The camera head of a robot mower is open at the top and needs a lid against rain, sun and low branches. Measure x from the midline, y rearward from the front axle and z from the ground. The head's upper rim is level at z 323 out to x ±60, then climbs to z 337 at x ±105. In plan the head is 121 wide at its front, y −143, widest at x ±105, y −89, and 187 wide at its rear, y −49. Inside it two posts end at z 314, at (±44, −84), each with a clearance hole for a 4.2 mm screw from below. Between x ±68 the head's back is closed by a heat sink: its plate stands with its rear face at y −57 and ends just under the rim, and its fins stand in the open behind it. The electronics in the head are sealed or potted. The whole mower may be 400 high. Make 12,000 a year, in the colour of the skin below.

This is a skin that lives in full sun, so I use ASA, coloured through and moulded, with walls of 2.2 mm.

Its lower edge follows the rim, level in the middle and rising toward both sides, with a gap of 0.1 mm, and reaches 1 to 4 mm past the head's sides. Where it reaches further than its own wall of 2.2 mm, along the slanting front corners and the rear of both flanks, a slit, mostly under 2 mm wide, stays open from below. The widest opening is at the back: the heat sink's plate ends at y −57 and the lid's rear wall begins at y −48, so 9 mm stay open above the fins. So the lid sheds rain but doesn't seal the head; the electronics, sealed or potted, bear the spray that gets in. The top repeats that shape: level at about z 337 between x ±54 and rising outward. It also climbs by 7 mm in 100 toward the rear, so rain runs forward and off and doesn't stand in the trough. The highest edge stays near z 348, well below the limit. Bevels along the front and the sides stiffen the thin shell and leave no sharp corner for branches on the way forward. The rear edge has no bevel and is drawn square, so it can catch a twig in reverse; round it to 1 mm before the mould is cut.

Two cored bosses hang down to the posts at z 314 and take the screws from below. No screw head or hole shows on top, where water would find it. Everything inside opens downward, so the mould needs no slides.

The model, in build123d:

```python
"""Head cap."""

import math
from build123d import *

RIB = 2
FINE_DRAFT = 0.6
FAR = 900
BOSS = 8.2
PILOT = 3.3
SIDES = (1, -1)
CAP_SCREWS, CAP_SEAT = [(44, -84)], 314
CAP_UNDER, CAP_TOP, CAP_RISE = ((60, 323), (105, 337)), ((54, 337), (100, 347)), 0.07
CAP_PLAN = ((60, -144), (107, -92), (96, -43))


def both(half):
    """A closed outline from its left half."""
    return [*half, *[(-p[0], *p[1:]) for p in half[::-1]]]


def pairs(spots):
    return [(s * p[0], *p[1:]) for p in spots for s in SIDES]


def lean(height, draft):
    return abs(height) * math.tan(math.radians(draft))


def ring(points):
    """The edges of a closed line through corners (x, y, z, radius)."""
    at, corners, edges = [Vector(*p[:3]) for p in points], [], []
    for k, p in enumerate(at):
        r = points[k][3] if len(points[k]) > 3 else 0
        a, b = (at[k - 1] - p).normalized(), (at[(k + 1) % len(at)] - p).normalized()
        half = math.radians(a.get_angle(b)) / 2
        corners.append((p + a * (r / math.tan(half)), p + (a + b).normalized() * (r / math.sin(half) - r), p + b * (r / math.tan(half))) if r else (p,))
    for corner, following in zip(corners, corners[1:] + corners[:1]):
        edges += [Edge.make_three_point_arc(*corner)] if len(corner) > 1 else []
        edges.append(Edge.make_line(corner[-1], following[0]))
    return edges


def span(a, b):
    """The flat, conical or ruled face between two edges."""
    p, q, r, s = a @ 0, a @ 1, b @ 1, b @ 0
    if a.geom_type == GeomType.LINE and abs((q - p).cross(s - p).normalized().dot(r - p)) < 1e-7:
        return Face(Wire.make_polygon([p, q, r, s]))
    if a.geom_type == GeomType.CIRCLE and (b.arc_center - a.arc_center).cross(a.normal()).length < 1e-7 and ((a % 0) - (b % 0)).length < 1e-7:
        return Face.revolve(Edge.make_line(p, s), math.degrees(a.length / a.radius), Axis(a.arc_center, (p - a.arc_center).cross(a % 0)))
    return Face.make_surface_from_curves(a, b)


def skin(rings):
    """A ruled loft through rings of corners."""
    rings = [ring(r) for r in rings]
    return Solid(Shell([Face(Wire(rings[0])), Face(Wire(rings[-1])), *(span(a, b) for one, other in zip(rings, rings[1:]) for a, b in zip(one, other))]))


def slab(x0, x1, y0, y1, z0, z1):
    return Solid.make_box(abs(x1 - x0), abs(y1 - y0), abs(z1 - z0), Plane((min(x0, x1), min(y0, y1), min(z0, z1))))


def peg(x, y, tip, root, d, draft=FINE_DRAFT, at=Plane.XY):
    """A round of diameter d at its tip, which grows by the draft toward its root."""
    base = Plane((x, y, tip), z_dir=(0, 0, root - tip))
    return at.location * (Solid.make_cone(d / 2, d / 2 + lean(root - tip, draft), abs(root - tip), base) if draft else Solid.make_cylinder(d / 2, abs(root - tip), base))


def boss(x, y, tip, root, d=BOSS, pilot=PILOT, at=Plane.XY):
    """A cored boss for a tapping screw."""
    return peg(x, y, tip, root, d, at=at) - peg(x, y, tip, root, pilot, -0.5, at)


def through(a, b, c, inside):
    """The plane through three points, facing away from a point inside."""
    a, normal = Vector(a), (Vector(b) - Vector(a)).cross(Vector(c) - Vector(a))
    return Plane(a, z_dir=normal * math.copysign(1, normal.dot(a - Vector(inside))))


def facing(way, distance):
    """A plane square to an axis: facing("-y", 40) lies at y = 40 and faces the front."""
    axis = Vector(*(float(way[1] == n) for n in "xyz"))
    return Plane(axis * distance, z_dir=axis * (1 if way[0] == "+" else -1))


def flipped(plane):
    return Plane((-plane.origin.X, plane.origin.Y, plane.origin.Z), z_dir=(-plane.z_dir.X, plane.z_dir.Y, plane.z_dir.Z))


def under(solid, plane, gap=0):
    return solid.split(plane.offset(-gap), Keep.BOTTOM)


def facets(planes, d=0, r=0, symmetric=True):
    """A block that is cut by planes, drawn in by d, with its edges rounded to r."""
    solid = slab(-FAR, FAR, -FAR, FAR, -FAR, FAR)
    for plane in [*planes, *(flipped(p) for p in planes if symmetric and abs(p.z_dir.X) > 1e-6)]:
        solid = under(solid, plane, max(d, r))
    return solid.offset_3d([], r - d) if r > d else solid


def raked(points, inside):
    """The plane across the mower through two points (y, z)."""
    (y0, z0), (y1, z1) = points
    return through((0, y0, z0), (1, y0, z0), (0, y1, z1), inside)


def vee(profile, rise=0, lift=0):
    """All that lies above a trough through (x, z)."""
    (x0, z0), (x1, z1) = profile
    section = both([(x0, z0 + lift), (x0 + 2 * (x1 - x0), z0 + 2 * (z1 - z0) + lift), (x0 + 2 * (x1 - x0), 420)])
    return skin([[(x, y, z + rise * (y + 90)) for x, z in section] for y in (-200, 20)])


def cap_hull(d):
    inside, ((x0, y0), (x1, y1), (x2, y2)), (z0, z1) = (0, -90, 320), CAP_PLAN, (CAP_UNDER[0][1], CAP_UNDER[1][1])
    planes = [raked(((y0, z0), (y0 + 1, z0 + 9)), inside), raked(((y0, z0 + 3), (y0 + 22, z0 + 12)), inside), raked(((y2 - 3, z0), (y2 - 3.2, z0 + 14)), inside),
              through((x0 + 3, y0 + 2, z0), (x1, y1, z1), (x1 - 2, y1 + 1, z1 + 12), inside), through((x0, y0 + 3, z0 + 4), (x1, y1, z1 + 5), (x0 - 2, y0 + 22, z0 + 12), inside),
              through((x1, y1, z1), (x2, y2, z1), (x2 - 1, y2, z1 + 12), inside), through((x1, y1, z1 + 5), (x2, y2, z1 + 5), (x2 - 7, y2, z1 + 12), inside), facing("-z", 290), facing("+z", 380)]
    return facets(planes, d) - vee(CAP_TOP, CAP_RISE, -d)


with BuildPart() as cap:
    add(cap_hull(0) & vee(CAP_UNDER, lift=0.1))
    add(cap_hull(RIB + 0.2), mode=Mode.SUBTRACT)
    add([boss(x, y, CAP_SEAT, 345) - vee(CAP_TOP, CAP_RISE, -1.5) for x, y in pairs(CAP_SCREWS)])

result = cap.part
```
